A shallow cold chamber in a laboratory machine needs its upright wall, which stands on a floor plate 296 mm square with corners of 20 mm radius and carries a flat rim whose underside lies 28 mm above that plate. An 8 mm refrigerant pipe runs round the outside in two turns, 5 and 17 mm above the floor, with a single pass at the rear that climbs from one to the other, bent so that its inner side follows the floor's outline, and it has to draw heat through the wall down to -50 °C. About 2 kg hangs from the wall; inside it meets frost, melt water, detergent and 70% ethanol, and 300 are needed a year.

The wall has to pass heat sideways, hold a little weight and survive wet cleaning. I choose stainless 304, which needs no coating between pipe and chamber and can be welded to floor and rim.

It is 1 mm thick. The load is trivial: 20 N on some 1,150 mm² of section. Thin sheet also keeps the heat's path short and leaves little metal to cool down.

The outside is 296 mm square with 20 mm corners, flush with the floor's edge, so that the pipe lies against it all the way round for soldering. The inside corners come out at 19 mm, which is easy to wipe.

The wall is a laser-cut strip 28 mm high, rolled at the four corners and butt-welded in the middle of one side, away from the bends. Drawing a pan in one piece would need a press tool that 300 a year don't pay for.

The part in FreeCAD (millimetres):

```python
"""Tray wall."""

import FreeCAD as App
import Part
from FreeCAD import Vector

FRAME_T = 2
DECK_Z = 320
TRAY = 296
TRAY_R = 20
TRAY_T = 1
FLOOR_Z = 285
RIM_GAP = 4
RIM_Z = DECK_Z - FRAME_T - RIM_GAP - TRAY_T


def rounded_block(size, r, height):
    """Square block centred on the Z axis, with its upright edges rounded."""
    block = Part.makeBox(size, size, height, Vector(-size / 2, -size / 2, 0))
    upright = [e for e in block.Edges if e.BoundBox.ZLength > height / 2]
    return block.makeFillet(r, upright)


inside = TRAY - 2 * TRAY_T
outside = TRAY
t = RIM_Z - FLOOR_Z

frame = rounded_block(outside, TRAY_R + (outside - TRAY) / 2, t)
frame = frame.cut(rounded_block(inside, TRAY_R + (inside - TRAY) / 2, t))

result = frame
Part.show(result)
```
